The nose of a 195 g robot rolls on a loose steel ball of 12 mm. This piece surrounds the ball, guides it, and keeps it from falling out when someone lifts the robot.

Measured from the floor under the ball's centre: the centre is 6 up. A spacer above is flat at height 11, with a middle hole of 6.7. The ball's top stands 1 into this hole, whose edge takes the vertical thrust of 0.55 N. Two M2 screws come down through it, 10.5 to the left and right of the centre, and end 5.4 below its face. They need a thread that can be undone for cleaning.

The floor has steps of 1 mm, which push the ball sideways with about 0.4 N and must pass under the piece. The robot's front edge is 8 ahead of the centre, and nothing should project past it. The ball must roll freely in any direction, in dust. We build 20 a year.

A ball that rolls in every direction slides on its cage, so the material is acetal, which runs well on steel without oil. It is milled, because the retaining lip needs a closer size than a print would hold.

The bore is 12.3, which gives the ball 0.15 all round. At the bottom a lip 1.5 high closes it to 11.3. A lifted ball drops half a millimetre and rests there. The piece is 9 high, from the spacer down to 2 above the floor, so a 1 mm step passes with 1 to spare.

In plan it is 15.5 across the ball, with a wall of 1.6, and tapers to ends of radius 3 round the screws. It stays just inside the robot's front edge. The M2 threads are cut straight into the acetal, 6.5 deep for 5.4 of screw. Bore, lip and threads are all machined from the top in one clamping.

The part in OpenSCAD (millimetres):

```openscad
// Castor cage. The origin lies on the ball's vertical axis at the piece's underside, 2 above the floor; z points up and y to the robot's right.

$fn = 96;

LEAD_IN = 0.4;
CASTOR_W = 15.5;
CASTOR_SCREWS = 21;
CASTOR_END_R = 3;
CAGE_H = 9;
CAGE_BORE = 12.3;
CAGE_MOUTH = 11.3;
CAGE_LIP = 1.5;
CAGE_THREAD = 2;
CAGE_THREAD_L = 6.5;
M2_PITCH = 0.4;
eps = 0.01;

CASTOR_HOLES = [for (s = [-1, 1]) [0, s * CASTOR_SCREWS / 2]];

module castor_outline() {
    hull() {
        circle(d = CASTOR_W);
        for (p = CASTOR_HOLES)
            translate(p) circle(r = CASTOR_END_R);
    }
}

// A through hole, widened from the top of the cage down to the given depth.
module stepped_hole(d, top_d, depth) {
    translate([0, 0, -eps])
        cylinder(d = d, h = CAGE_H + 2 * eps);
    translate([0, 0, CAGE_H - depth])
        cylinder(d = top_d, h = depth + eps);
}

module cage() {
    difference() {
        linear_extrude(CAGE_H) castor_outline();

        stepped_hole(CAGE_MOUTH, CAGE_BORE, CAGE_H - CAGE_LIP);
        translate([0, 0, CAGE_H - LEAD_IN])
            cylinder(r1 = CAGE_BORE / 2, r2 = CAGE_BORE / 2 + LEAD_IN + eps, h = LEAD_IN + eps);

        for (p = CASTOR_HOLES)
            translate(p) stepped_hole(CAGE_THREAD - M2_PITCH, CAGE_THREAD, CAGE_THREAD_L);
    }
}

cage();
```
